Behind the connector panel of a hospital bed lies mains voltage, and this part keeps spilt liquid and disinfectant from getting past the panel's edge. The panel is a flat sheet of 264 × 70 mm with 4 mm corner radii, and it sits behind a plastic wall with a central window of about 225 × 52 mm; two sleeves, 5.9 mm across and 124 mm either side of the centre on the long middle line, hold the two faces 2 mm apart. There are no other screws, the formed wall is not perfectly flat, and 120 beds are built a year.

Only two screws press the joint, 248 mm apart, so the seal must follow an uneven wall under little force. Closed-cell EPDM foam does that and does not soak up liquid. It is cut from 3 mm sheet and squeezed at the screws to the 2 mm gap, by a third of its thickness. Midway between them little of that squeeze is left: the panel is only 2 mm stainless steel, and soft foam that pushes with 0.02 N/mm² on the two long bands, 16 mm wide together, would bow it by about 1.7 mm over the 248 mm, more than the 1 mm of squeeze.

Adhesive on both faces holds the long edges, where no screw helps. There the bond makes the seal, not the squeeze, so panel and wall must be pressed together by hand along the whole of both edges when the panel is fitted.

The outline is the panel's own, 264 × 70 mm. The opening is 228 × 54 mm, slightly larger than the window, so that the foam stays back from the visible edge. That leaves a band 8 mm wide along the top and bottom and 18 mm at the ends, where two 6 mm holes let the sleeves through.

The part in OpenSCAD (millimetres):

```openscad
// Panel gasket.

$fn = 96;

PANEL_W = 264;
PANEL_H = 70;
WINDOW_L = 234;
WINDOW_H = 52;
GASKET_T = 3;
SIDES = [-1, 1];
PANEL_SCREWS = [for (s = SIDES) [s * (PANEL_W / 2 - 8), 0]];

module rounded_rectangle(w, h, r) {
    offset(r = r)
        square([w - 2 * r, h - 2 * r], center = true);
}

linear_extrude(height = GASKET_T)
    difference() {
        rounded_rectangle(PANEL_W, PANEL_H, 4);
        rounded_rectangle(WINDOW_L - 6, WINDOW_H + 2, 2);
        for (p = PANEL_SCREWS)
            translate(p)
                circle(r = 3);
    }
```
